This plate closes the lower end of a closing magnet in a circuit breaker and leads the magnetic flux from the iron housing into a plunger of 60 diameter. Measured from the plunger's axis, the housing is 138 wide and 136 deep with bevelled corners, and on its front and rear a tongue 58 wide, from 62 to 68 out, reaches 24.5 down past the joint; four M10 screws pass up into it at 33 to each side and 53 to front and rear. A brass guide tube, 64.05 outside with a shoulder of 65, must be held firmly in the plate, which stands on a flat steel packer and takes the magnet's reaction of 3.5 kN. There is room for 74 to the right and 76 to the left, and 600 are needed a year.

The plate is part of the magnetic circuit, so it is mild steel, and its thickness follows from the flux. At 25 thick it faces the plunger with π x 60 x 25 = 4700 mm², against the plunger's own section of 2800 mm². The flux thus crosses the brass tube at a lower density than it has in the plunger.

The outline is cut from plate, the bore is machined, and the part is painted. It is an octagon, 146 x 136, that covers the whole end of the housing and stays 1 inside the room at the right.

Notches 59.6 wide and 6.8 deep take the housing's tongues with 0.8 of play at their faces and guide the plate to its screws, which let it shift by 0.5. At the inner corners the notches are rounded by 1.5, and the sharp edges of the tongues clear the rounding by 0.51. With 0.5 of play at the faces they would clear it by only 0.09, which paint can fill. As the tongues are 0.5 shorter than the plate is thick, the plate and not the tongues stands on the packer.

The 64 bore holds the tube by a press fit. The outline's edges have a 0.5 chamfer, but round the bore's upper edge it would open the bore to 65 and leave the tube's shoulder nothing to stand on. So both edges of the bore are only broken, by 0.1 at most, which gives the shoulder a ledge 0.4 wide and lets the plate be fitted either way up. The tube's own bevelled end leads it in. The screw holes are 11.

CAD program (build123d, mm):

```python
"""Solenoid end plate."""

import math
from build123d import *

def polar(origin, radius, angle):
    return origin[0] + radius * math.cos(math.radians(angle)), origin[1] + radius * math.sin(math.radians(angle))


O, BOTH, THROUGH = (0, 0), (-1, 1), 800
CLEAR = {3: 3.4, 4: 4.5, 5: 5.5, 6: 6.6, 8: 9, 10: 11, 12: 13.5}
SOLENOID_HALF = 68
END_T = 25
END_EDGE = 0.5
SOLENOID_BOLTS = [(s * 33, t * 53) for s in BOTH for t in BOTH]
TONGUE_HALF = 29
TONGUE_Y = SOLENOID_HALF - 6
SEAT_D = 64


def outline(*corners):
    """A polygon; a third number rounds that corner."""
    points = [c[:2] for c in corners]
    area = sum(a[0] * b[1] - a[1] * b[0] for a, b in zip(points, points[1:] + points[:1]))
    with BuildSketch() as sketch:
        Polygon(*(points if area > 0 else points[::-1]), align=None)
        for x, y, *radius in corners:
            if radius and radius[0]:
                fillet(sketch.vertices().sort_by_distance((x, y, 0))[0], radius[0])
    return sketch.sketch


def patch(x0, x1, y0, y1, radius=0):
    return outline((x0, y0, radius), (x1, y0, radius), (x1, y1, radius), (x0, y1, radius))


def holes(d, *centres, plane=Plane.XY):
    with Locations(*[plane * Pos(*c) for c in centres or [O]]):
        Hole(d / 2, THROUGH)


def blend(radius):
    """Rounds the sharp inside corners of the sketch that is being drawn."""
    face = faces()[0]
    corners = [v for v in face.outer_wire().vertices() if sum(face.is_inside((*polar((v.X, v.Y), 0.2, a), 0)) for a in range(0, 360, 15)) > 13]
    if corners:
        fillet(corners, radius)


def octagon(half, face, bevel, r=2):
    corners = [(face, -SOLENOID_HALF), (half, bevel - SOLENOID_HALF), (half, SOLENOID_HALF - bevel), (face, SOLENOID_HALF)]
    return outline(*[(x, y, r) for x, y in corners], *[(-x, y, r) for x, y in corners[::-1]])


def tongues(play=0):
    front_one = patch(-TONGUE_HALF - play, TONGUE_HALF + play, -SOLENOID_HALF - 1, play - TONGUE_Y)
    return front_one + Rot(0, 0, 180) * front_one


bore = SEAT_D

with BuildPart() as p:
    with BuildSketch():
        add(octagon(73, 48, 25))
        add(tongues(0.8), mode=Mode.SUBTRACT)  # so that their sharp edges clear the rounded corners by 0.5
        blend(1.5)
    extrude(amount=END_T)
    chamfer(p.edges().group_by(Axis.Z)[0] + p.edges().group_by(Axis.Z)[-1], END_EDGE)
    holes(bore)  # its edges stay sharp, as the tube's shoulder stands on one
    holes(CLEAR[10], *SOLENOID_BOLTS)

result = p.part
```
